A shaking incubator has two control panels, one above its door and one below. One part must serve as the front of both.

- It covers a steel face 675 mm wide, leaning back 12°, with 100 mm free up the slope. Origin: middle of the face's lower edge; x across, y up, z outward.
- The steel has 4.5 mm holes at x ±105 and ±320, y 47.
- It carries a 164 × 70 × 1.6 mm circuit board centred at (228, 47), with 3.2 mm holes on a 76 × 58 mm grid, three by two. Plugs need 8 mm behind it.
- On the board, at y 47: 11.5 mm high keys at x 165 and 188, ending flush with the front; a display at x 230 under a 56 × 27 × 1 mm lens; an encoder at x 280, its 7 mm bush sealed by a 7 × 2 O-ring.
- A 0.3 mm film, 644 × 68 mm, covers the front. Over each key it is embossed 0.4 mm outward, 18 mm across.
- Drips from above must miss the board. On the lower panel, a 2 mm foam strip, 660 mm long and centred, lies at y 87.
- 1600 a year.

Two panels a cabinet make 1600 identical parts a year, enough for a mould. I choose ABS with an even 3 mm wall and 1° of draft. The top wall lies level on the 12° slope, which also lets it leave the tool.

The shell is 21.5 mm deep. Six bosses hold the board's front 10 mm off the steel, so the 11.5 mm keys end flush and 8.4 mm stays free behind the board. Four longer bosses reach the steel. All are cored through to the front wall, to avoid thick spots that would sink.

The encoder's bore is 10 mm. Round a 7 mm bush that leaves 1.5 mm for a 2 mm ring, a 25% squeeze. A 20° lead-in lets the ring be pushed in from the front, and a short collar behind lengthens its seat.

A rib along y 87 stops 1.4 mm from the steel. On the lower panel it presses into the 2 mm foam and leads drips past the board, to run down beyond the strip's ends, 4.5 mm short of the side walls. The upper panel has no strip: water that seeps in at its top can run through the 1.4 mm gap and down the steel to the plugs. It needs the same 2 mm strip at y 87 before it is made. The steel behind it must also rise to y 93 beyond x ±295, where it now ends at y 88.6: the strip's top edge lies at y 91, and water led along it would fall behind the steel, among the electronics. Recesses 0.3 and 1.3 mm deep take the film and the lens.

The part in build123d (millimetres):

```python
"""Fascia."""

from math import radians, tan
from build123d import *

HALF = 337.5
T = 1.2
THIN = 1
SLOPE, FASCIA_H, FASCIA_D, FASCIA_WALL, FASCIA_R, DRAFT = 12, 98, 21.5, 3, 4, 1
PANEL_Y, OVERLAY, OVERLAY_R, FILM = 47, (644, 68), 6, 0.3
KEY_X = (165, 188)
KEY_HOLE = 19
DIAL_HOLE = 10
RIB_Y = 87
RIB_T = 1.5
DRIP_GAP = 1.4
DISPLAY_X = 230
DISPLAY = (52, 23)
LENS_RIM = 2
DIAL_X = 280
BOARD_X = 228
BOARD_T = 1.6
BOARD_TOP = 10
BOARD_PITCH = (76, 58)
ENCODER_H = 6.5
GLAND_LOW, GLAND_WALL, GLAND_LEAD, GLAND_ANGLE, GLAND_R = BOARD_TOP + ENCODER_H + 0.5, 1.5, 1, 20, 0.5  # lead-in to ISO 3601-2
BOSS_X = (-320, -105, 105, 320)
DOWN = Rot(180, 0, 0)
ON_FACE = (Align.CENTER, Align.CENTER, Align.MIN)
LEAN = tan(radians(SLOPE))
FASCIA_SCREWS = [Pos(x, PANEL_Y, -T) * DOWN for x in BOSS_X]
BOARD_HOLES = list(GridLocations(*BOARD_PITCH, 3, 2))
BOARD_SEAT = Pos(BOARD_X, PANEL_Y, BOARD_TOP - BOARD_T)


def within(frame, places):
    return [frame * place for place in places]


def pierce(places, d, depth=5):
    with Locations(*places):
        Hole(d / 2, depth)


def opening(place, size, r, depth=4):
    with BuildSketch(Plane(place)) as outline:
        RectangleRounded(*size, r)
    extrude(outline.sketch, depth, both=True, mode=Mode.SUBTRACT)


def gland():
    """The bore for the encoder's O-ring. Its mouth, under the overlay, is wider than the free ring."""
    r, mouth = DIAL_HOLE / 2, FASCIA_D - FILM
    lead_in = ((r, mouth - GLAND_LEAD), (r + GLAND_LEAD * tan(radians(GLAND_ANGLE)), mouth))
    with BuildPart() as bore:
        with BuildSketch(Plane.XZ) as section:
            Polygon((0, GLAND_LOW), (r, GLAND_LOW), *lead_in, (r + GLAND_WALL, mouth), (r + GLAND_WALL, FASCIA_D), (0, FASCIA_D), align=None)
            fillet([section.vertices().sort_by_distance(corner)[0] for corner in lead_in], GLAND_R)
        revolve(axis=Axis.Z)
    return Pos(DIAL_X, PANEL_Y) * bore.part


inside = FASCIA_D - FASCIA_WALL
with BuildPart() as fascia:
    for wall, mode in ((0, Mode.ADD), (FASCIA_WALL, Mode.SUBTRACT)):
        with BuildPart(mode=mode) as body:
            for z in (0, FASCIA_D - wall):  # its top wall lies level on the slope
                inset = wall + z * tan(radians(DRAFT))
                with BuildSketch(Plane(origin=(0, inset, z))):
                    Rectangle(2 * (HALF - inset), FASCIA_H - inset - wall - z * LEAN, align=(Align.CENTER, Align.MIN))
            loft(ruled=True)
            fillet(body.edges().filter_by_position(Axis.Z, 1, FASCIA_D + 1), FASCIA_R - wall)
    for places, foot, d, pilot in ((FASCIA_SCREWS, 0, 7, 2.8), (within(BOARD_SEAT, BOARD_HOLES), BOARD_TOP, 6, 2.3)):  # screw bosses
        with Locations(*[(place.position.X, place.position.Y, foot) for place in places]):
            Cone(d / 2, d / 2 + (inside - foot) * tan(radians(DRAFT)), inside - foot, align=ON_FACE)
            Cone(pilot / 2, pilot / 2 - (inside - foot) * tan(radians(DRAFT / 2)), inside - foot, align=ON_FACE, mode=Mode.SUBTRACT)
    with Locations((DIAL_X, PANEL_Y, GLAND_LOW)):  # a collar lengthens the O-ring's seat
        collar = DIAL_HOLE / 2 + GLAND_WALL
        Cone(collar, collar + (inside - GLAND_LOW) * tan(radians(DRAFT)), inside - GLAND_LOW, align=ON_FACE)
    roots = fascia.edges().filter_by_position(Axis.Z, inside - 0.1, inside + 0.1)
    fillet([edge for edge in roots if edge.is_closed and edge.radius > 3], 0.8)
    with BuildSketch(Plane.YZ):  # the drip rib
        tip, root = RIB_T / 2, RIB_T / 2 + inside * tan(radians(DRAFT / 2))
        Polygon((RIB_Y - tip, DRIP_GAP), (RIB_Y + tip, DRIP_GAP), (RIB_Y + root, inside), (RIB_Y - root, inside), align=None)
    extrude(amount=HALF - FASCIA_WALL / 2, both=True)
    opening(Pos(0, PANEL_Y, FASCIA_D), [size + 4 for size in OVERLAY], OVERLAY_R + 2, FILM)
    opening(Pos(DISPLAY_X, PANEL_Y, FASCIA_D), [size + 2 * LENS_RIM + 0.6 for size in DISPLAY], 2, FILM + THIN)
    opening(Pos(DISPLAY_X, PANEL_Y, FASCIA_D), DISPLAY, 1)
    pierce([Pos(x, PANEL_Y, FASCIA_D) for x in KEY_X], KEY_HOLE)
    add(gland(), mode=Mode.SUBTRACT)

result = fascia.part
```
